Background: the climbing arms of a competition robot fold at two shoulders and two elbows. At each joint a square tube swings, or is swung about, on a steel bolt. The bolt needs a bearing in that tube.

Requirements, measured from the tube's centre plane:
- The aluminium tube is 20 mm square with 2 mm walls. Its far wall has an 11 mm hole and its near wall a 12 mm hole, in line.
- The bolt's shoulder is 7.97 mm.
- The joint's side plates stand 10.5 mm either side of the centre plane. They must not rub on the tube, and need 0.2 to 0.4 mm of play a side.
- The bearing must stay put in the tube without other parts.
- Load up to 1 kN across the bolt, swinging slowly through up to 131°.
- Indoor use, greased once a season.
- Four a year.

Two thin aluminium walls would wear oval on a steel bolt, so the bearing runs right through the tube. Over 8 x 20.4 mm, 1 kN is 6 MPa, which is light for phosphor bronze at this speed.

The two hole sizes suggest a stepped bush pressed in from the near side. Its tip is 11.04 mm and its rear end 12.04 mm, so each presses by 0.04 mm. Between them it is 11.9 mm, which passes the 12 mm hole freely. The step stops against the inside of the far wall and sets the depth.

The length of 20.4 mm leaves 0.2 mm standing out each side. The plates then rub on bronze, with 0.3 mm of play a side.

It is turned and reamed to 8.05 mm in one chucking, so bore and seats are concentric, then parted off and faced.

The model, in CadQuery:

```python
"""Pivot bush."""

import cadquery as cq

TUBE, TUBE_WALL = 20, 2
EDGE = 0.3  # broken outer edges of the two ends
PIN = 8
BUSH_TIP, BUSH_D, BUSH_L = 11, 12, 20.4


def make_pivot_bush():
    """Its tip is pressed into a tube's far wall up to the shoulder, and its rear end into the near wall.

    Zero is on the tip's end face, 10.2 mm from the tube's centre plane, and z runs toward the rear end.
    """
    bore, tip, waist, seat, wall = (PIN + 0.05) / 2, (BUSH_TIP + 0.04) / 2, (BUSH_D - 0.1) / 2, (BUSH_D + 0.04) / 2, (BUSH_L - TUBE) / 2 + TUBE_WALL
    return (
        cq.Workplane("XZ")
        .polyline([
            (bore, 0),
            (tip - EDGE, 0),
            (tip, EDGE),
            (tip, wall),
            (waist, wall),
            (waist, BUSH_L - wall - 1),
            (seat, BUSH_L - wall - 1),
            (seat, BUSH_L - EDGE),
            (seat - EDGE, BUSH_L),
            (bore, BUSH_L),
        ])
        .close()
        .revolve(360, (0, 0, 0), (0, 1, 0))
    )


result = make_pivot_bush()
```
